- Where it sits: at each corner of a cart's frame, between the side girder and the end plate.
- What it does: closes the corner and holds the side leg of a soft bumper guard.
- Datum: the end plate's inner face, the frame's lower edge and the outer plane of the side. The girder's web lies 80 mm inside that plane. The frame is 600 mm high.
- The guard lies flat on the outer plane. Four M8 screws hold it, 52 mm from the end plate and 30, 210, 390 and 570 mm up.
- There is no access behind the part once it is welded.
- Knocks from slung loads and door frames; indoors; 80 a year.

With no access behind, nuts are out, so the screws need threads in the post itself. An 8 mm wall gives M8 one diameter of thread.

I choose an unequal angle, 100 x 80 x 8, sawn 600 long. EN 10056-1 has no such size, so it is made from 120 x 80 x 8, with 20 mm sawn off the long leg. Its 100 leg lies in the outer plane and runs to the end plate. Its 80 leg turns in and meets the girder's web. With the web and the end plate it forms a closed box, so a knock on the guard is carried on two sides instead of bending a free flap.

The four holes lie 48 mm from the angle's heel, at 90 and 270 mm either side of mid-height. That pattern is symmetrical, so one post turned end for end fits all four corners. S235 angle welds straight to the frame and needs only sawing, drilling and tapping.

The model, in CadQuery:

```python
"""Corner post. The origin is on the angle's heel at mid-height; x runs to the end plate, y inward from the outer plane."""

import cadquery as cq

LENGTH = 9800
SILL, WALL = 170, 600  # underside of the girders above the floor; their depth
RIB_TOP = 80
END_T, END_OUT = 10, LENGTH / 2 - 10
END_IN = END_OUT - END_T
POST_LONG, POST_SHORT, POST_T = 100, RIB_TOP, 8
POST_Y = END_IN - POST_LONG
GUARD_SCREW_ZS = [SILL + WALL / 2 + k * 180 for k in (-1.5, -0.5, 0.5, 1.5)]
GUARD_SCREW_Y = END_OUT - 62


def angle_section(w, h, t):
    return cq.Workplane("XY").polyline([(0, 0), (w, 0), (w, t), (t, t), (t, h), (0, h)]).close()


post = (
    angle_section(POST_LONG, POST_SHORT, POST_T)
    .extrude(WALL / 2, both=True)
    .copyWorkplane(cq.Workplane("XZ"))
    .pushPoints([(GUARD_SCREW_Y - POST_Y, z - SILL - WALL / 2) for z in GUARD_SCREW_ZS])
    .hole(8, POST_T)  # M8
)

result = post
```
